This fitting joins a leg to a skid under a drone; 2,000 a year.

Datum is the skid's axis. The skid is a 10 mm carbon tube that runs straight through. The leg is a 16 mm carbon tube, square to it, whose end stands 11 mm from the skid's axis. The leg leans 23° from upright, and the skid's axis is 9.5 mm above the ground, which the fitting must not touch. Along the skid, foam sleeves begin 19.5 mm to one side of the leg's axis and 32.5 mm to the other.

A hard level landing puts 45 N on each leg. Neither tube may slip or turn, and neither may be drilled. Crews replace broken tubes in the field with a hex key and a small spanner. It lives in wet grass.

Both tubes must be gripped by friction and released again, so the fitting is a split clamp. At 2,000 a year, glass-filled nylon from a mould with slides is worth its tool, and it doesn't rust.

The cross tube is 37 mm long, 1 mm clear of the nearer foam. Its collars are 14.5 mm across, so they stay 2.2 mm off the ground. The leg sits 14 mm deep in a 20 mm socket.

One slit runs from the socket's mouth down to the skid. A middle screw, 7.5 mm from the skid's axis, closes it on the skid. Two ear screws close it on the leg, whose bore is 16.2 mm so that the skid is gripped first.

The slit is 2 mm wide, but 1 mm at the cross tube's ends, where a skid 0.2 mm thinner than its bore takes 0.6 mm (π × 0.2) to grip. The skid bore's cores form it there and draw out endways. Between the ears it is only 0.5 mm: closing the leg's bore from 16.2 to 16 mm narrows each gap by 0.3 mm (π × 0.2 / 2), and 0.2 mm is for a thin tube or a wide bore. Once that is used up the ears meet, and further tightening can't bend them. A 1 mm gap would leave 0.7 mm, which lets a hard turn of the key bend or crack the ears. Their roots are rounded to 2 mm. The middle screw's nut sits in a hexagonal pocket, and pockets in the socket's floor even out the walls.

CAD program (CadQuery, mm):

```python
"""Skid tee. The skid runs along x, the strut along y; three screws along z draw the slit shut on both."""

from math import cos, radians, sqrt, tan
import cadquery as cq

M25, M3 = 2.5, 3.0
CLEAR = {M25: 2.7, M3: 3.2}
DRAFT = 1.0
STRUT_D = 16.0
SKID_D = 10.0
TEE_L, TEE_D, TEE_COLLAR_D, TEE_COLLAR = 37.0, 13.0, 14.5, 3.5
TEE_SOCKET_D, TEE_H, TEE_FLOOR, TEE_SLIT = 20.0, 25.0, 11.0, 2.0  # floor and slit
TEE_EAR_X, TEE_EAR_Z, TEE_EAR_D, TEE_EAR_T = 13.0, 21.5, 7.0, 5.0
TEE_LAND_X, TEE_LAND_GAP = 11.0, 0.5  # the slit narrows between the ears: 0.3 to grip the strut and 0.2 for tolerances, then they meet
TEE_END_SLIT = 1.0  # at the cross tube's ends, so the slit can't shut before the skid is gripped
EAR_ROOT_R = 2.0  # at the pinch ears, whose screws are tightened to 0.2 N m
TEE_SCREW_Z, TEE_SCREW_SEAT, TEE_HEAD_D, TEE_NUT_AF = 7.5, 4.0, 5.0, 5.2
TEE_BORE = STRUT_D + 0.2  # so the middle screw closes on the skid first, and the ears then on the strut
TEE_CORE_X, TEE_CORE, TEE_CORE_H = 5.0, (8.0, 3.0), 4.0  # pockets that keep the walls even
SIGNS = (1, -1)


def both_sides(x, y):
    return sorted({(x, y), (x, -y)})


def all_quarters(x, y):
    return sorted({(sx * x, sy * y) for sx in SIGNS for sy in SIGNS})


def near(body, *points):
    """For each point, the edge that lies nearest to it."""
    return [body.edges(cq.selectors.NearestToPointSelector(p)).val() for p in points]


def tee_hollow():
    """The seat for a 16 mm tube, two pockets in its floor, and the slit from its mouth down to the skid."""
    floor = cq.Workplane("ZX", origin=(0, TEE_FLOOR, 0))
    mouth = cq.Workplane("ZX", origin=(0, TEE_H, 0))
    seat = floor.circle(TEE_BORE / 2).extrude(TEE_H - TEE_FLOOR)
    pockets = (
        floor.pushPoints(both_sides(0, TEE_CORE_X))
        .slot2D(*TEE_CORE)
        .extrude(-TEE_CORE_H, taper=DRAFT)
    )
    slit = mouth.rect(TEE_SLIT, 2 * TEE_LAND_X).extrude(-TEE_H, taper=0.6 * DRAFT)
    # between the ears' lands
    lands = mouth.rect(TEE_LAND_GAP, TEE_L + TEE_COLLAR).extrude(-TEE_H)
    # and at the cross tube's ends
    ends = floor.rect(TEE_END_SLIT, TEE_L + TEE_COLLAR).extrude(-TEE_FLOOR)
    return seat.union(pockets).union(slit).union(lands).union(ends)


TEE_HOLES = [(TEE_EAR_X, TEE_EAR_Z), (-TEE_EAR_X, TEE_EAR_Z), (0, TEE_SCREW_Z)]

end, r, rc, rs = TEE_L / 2, TEE_D / 2, TEE_COLLAR_D / 2, TEE_SOCKET_D / 2

# cross tube with a collar at each end
half = [(end, 0), (end, rc), (end - TEE_COLLAR, rc), (end - TEE_COLLAR - rc + r, r)]
tee = (
    cq.Workplane("XY")
    .polyline(half + [(-x, y) for x, y in half[::-1]])
    .close()
    .revolve(360, (0, 0, 0), (1, 0, 0))
)

# strut socket, which runs out into the cross tube
socket = (
    cq.Workplane("XY")
    .polyline([(0, -r / 2), (r / 2, -r / 2), (rs, r / 2), (rs, TEE_H), (0, TEE_H)])
    .close()
    .revolve(360, (0, 0, 0), (0, 1, 0))
)
ears = (
    cq.Workplane("XY", origin=(0, TEE_EAR_Z, 0))
    .slot2D(2 * TEE_EAR_X + TEE_EAR_D, TEE_EAR_D)
    .extrude(TEE_EAR_T, taper=DRAFT)
)
tee = tee.union(socket).union(ears).union(ears.mirror("XY"))

seats = [(x, TEE_EAR_Z, z) for x, z in all_quarters(sqrt(rs**2 - TEE_EAR_T**2), TEE_EAR_T)]
flanks = [(x, TEE_EAR_Z - TEE_EAR_D / 2, z) for x, z in all_quarters(rs, TEE_EAR_T / 2)]
tee = tee.newObject(near(tee, *seats, *flanks)).fillet(EAR_ROOT_R)

# for a 10 mm tube
tee = tee.cut(cq.Workplane("YZ", origin=(-end, 0, 0)).circle(SKID_D / 2).extrude(TEE_L))
tee = tee.cut(tee_hollow())

screws = (
    cq.Workplane("XY", origin=(0, 0, -rs))
    .pushPoints(TEE_HOLES)
    .circle(CLEAR[M25] / 2)
    .extrude(2 * rs)
)
head = (
    cq.Workplane("XY", origin=(0, TEE_SCREW_Z, TEE_SCREW_SEAT))
    .circle(TEE_HEAD_D / 2)
    .extrude(rs, taper=-DRAFT)
)
# nut trap, drawn at its wide outer end
nut_af = TEE_NUT_AF + 2 * rs * tan(radians(DRAFT))
nut = (
    cq.Workplane("XY", origin=(0, TEE_SCREW_Z, -TEE_SCREW_SEAT - rs))
    .polygon(6, nut_af / cos(radians(30)))
    .extrude(rs, taper=DRAFT)
)

result = tee.cut(screws).cut(head).cut(nut)
```
